Three wheels per model jet make 150,000 hubs a year. Each hub carries a soft foam tyre and spins on a plain wire axle.

The tyre is 21 mm in diameter and 5.6 mm wide. Its bore is 5.9 mm, with a recess 8.5 mm in diameter and 1 mm deep in each side; it can be stretched over something larger. The axle is 1.0 mm wire. Between the leg's bend and the end cap there are 6.9 mm, and the tyre must touch neither.

A landing loads the wheel with 3.5 N, at up to 7 m/s over pavement, which is about 6,400 rpm. No grease, some grit.

A spool holds the tyre without glue. Its barrel is 6 mm, 0.1 mm over the tyre's bore, and flanges of 8.4 mm sit in the tyre's recesses. Fitting stretches the tyre's bore by about 40%, which soft foam allows.

Small bosses stand 0.5 mm out from the tyre on each side and rub on leg and cap in its place. They bring the length to 6.6 mm and leave 0.3 mm of play. The bore is 1.2 mm, loose enough for grit and slight bends in the wire, and along its length it lets the wheel tilt by less than 2°. Bearing pressure in a landing is 3.5 / (1 × 6) = 0.6 MPa, and at 6,400 rpm the bore rubs at 0.4 m/s. Their product, over 0.2 MPa·m/s, is too much for dry ABS to run at for long, but a landing's blow lasts only a moment. Rolling, a wheel carries at most half of the 110 g jet, 0.54 N, which makes 0.04 MPa·m/s for some seconds. So plain ABS runs directly on the wire.

The flanges would lock a mould that opened along the axle. This one parts through the axis, and two slides meet in the bore.

CAD program (build123d, mm):

```python
"""Wheel hub."""

from functools import cache
from build123d import *

TYRE_WIDTH = 5.6
FLANGE_D = 8.4
WHEEL_WIDTH = 6.6
BARREL_D = 6
WHEEL_BORE = 1.2


@cache
def make_wheel_hub():
    """A spool for the tyre, with a boss at each end that keeps the tyre off the leg."""
    bore, half, rim, face = WHEEL_BORE / 2, WHEEL_WIDTH / 2, FLANGE_D / 2, TYRE_WIDTH / 2
    side = [(bore, half - 0.3), (bore + 0.3, half), (bore + 0.9, half), (bore + 1.2, face + 0.1), (rim, face), (rim, face - 0.95), (BARREL_D / 2, face - 1)]
    with BuildPart() as hub:
        with BuildSketch(Plane.XZ) as outline:
            Polygon(*side, *[(r, -z) for r, z in side[::-1]], align=None)
            fillet(outline.vertices().filter_by(lambda corner: abs(corner.X - BARREL_D / 2) < 0.01), 0.3)
        revolve(axis=Axis.Z)
    return hub.part


result = make_wheel_hub()
```
